Some mains cords carry four data strips on one flank of the plug's nose. This part holds the four springs that touch them, in the side wall of a C14 inlet of glass-filled PBT.

x = 0 is the socket's wall face, positive into the socket; y runs from the inlet's mounting face backwards; z = 0 is mid-height. The inlet leaves an opening through its 1.65 wall, 9.0 high at y 1.8 and 9.4 at y 17, entered from behind. Behind the socket floor, at y 14.5, the opening also reaches x 1.4.

The springs are gilt bronze strips, 1.0 x 0.25, spaced 2.05. Each crests at x 1.2, y 5.2, must sink flush when a plug enters, and runs out straight at x -0.8 to y 20 for its lead. Live pins are close by, so flame-retardant. 300,000 a year.

Four thin springs are hard to place one by one, so PBT with 30% glass, V0, is moulded over all of them at once. It matches the inlet's material, and the block can be welded in ultrasonically.

The block is a wedge 1.6 thick that fills the opening and stops as it seats. Behind the socket floor it thickens to 3.0, out to x 1.4.

Each spring lies in a slot 1.3 wide, from y 2.6 to 14.2, so it has 0.15 of air on each side and can sink below the wall's face. Ribs of 0.75 stand between the slots. The plastic grips each strip over the last 2.8, from y 14.2 to 17.

That leaves 9 mm free from grip to crest. Pressed in by 1.2, a spring strains 3 x 0.25 x 1.2 / (2 x 9²) = 0.6% and pushes with about 0.7 N.

The part in CadQuery (millimetres):

```python
"""Data block. Moulded over four contacts; its face x = 0 is flush with the socket's wall."""

import cadquery as cq

SHELL_DEPTH = 17
SOCKET_FLOOR = 14.5
DATA_H = 9
DATA_WALL = 1.6
DATA_FRONT = 1.8
DATA_PITCH = 2.05
CONTACT_W, CONTACT_T, CONTACT_SLOT = 1, 0.25, 1.3
CONTACT_X = -0.8
CONTACT_Z = [(i - 1.5) * DATA_PITCH for i in range(4)]


def data_section(wall=DATA_WALL):
    """A wedge that slides into the inlet's side from behind."""
    near, far = DATA_H / 2, DATA_H / 2 + 0.2
    wedge = (
        cq.Workplane("YZ", origin=(-wall, 0, 0))
        .polyline([(DATA_FRONT, -near), (DATA_FRONT, near), (SHELL_DEPTH, far), (SHELL_DEPTH, -far)])
        .close()
        .extrude(wall + 1.4)
    )
    socket = cq.Workplane("XY").box(2, SOCKET_FLOOR, 2 * far, centered=(False, False, True))
    return wedge.cut(socket)


# Open slots in which the contacts can spring
slot_start, slot_end = DATA_FRONT + 0.8, SOCKET_FLOOR - 0.3
slots = (
    cq.Workplane("YZ", origin=(-DATA_WALL, 0, 0))
    .pushPoints([((slot_start + slot_end) / 2, z) for z in CONTACT_Z])
    .rect(slot_end - slot_start, CONTACT_SLOT)
    .extrude(DATA_WALL)
)

# The contacts' straight tails, from the back of the block into the slots
tails = (
    cq.Workplane("XZ", origin=(0, SHELL_DEPTH, 0))
    .pushPoints([(CONTACT_X, z) for z in CONTACT_Z])
    .rect(CONTACT_T, CONTACT_W)
    .extrude(SHELL_DEPTH - slot_end + 0.5)
)

result = data_section().cut(slots).cut(tails)
```
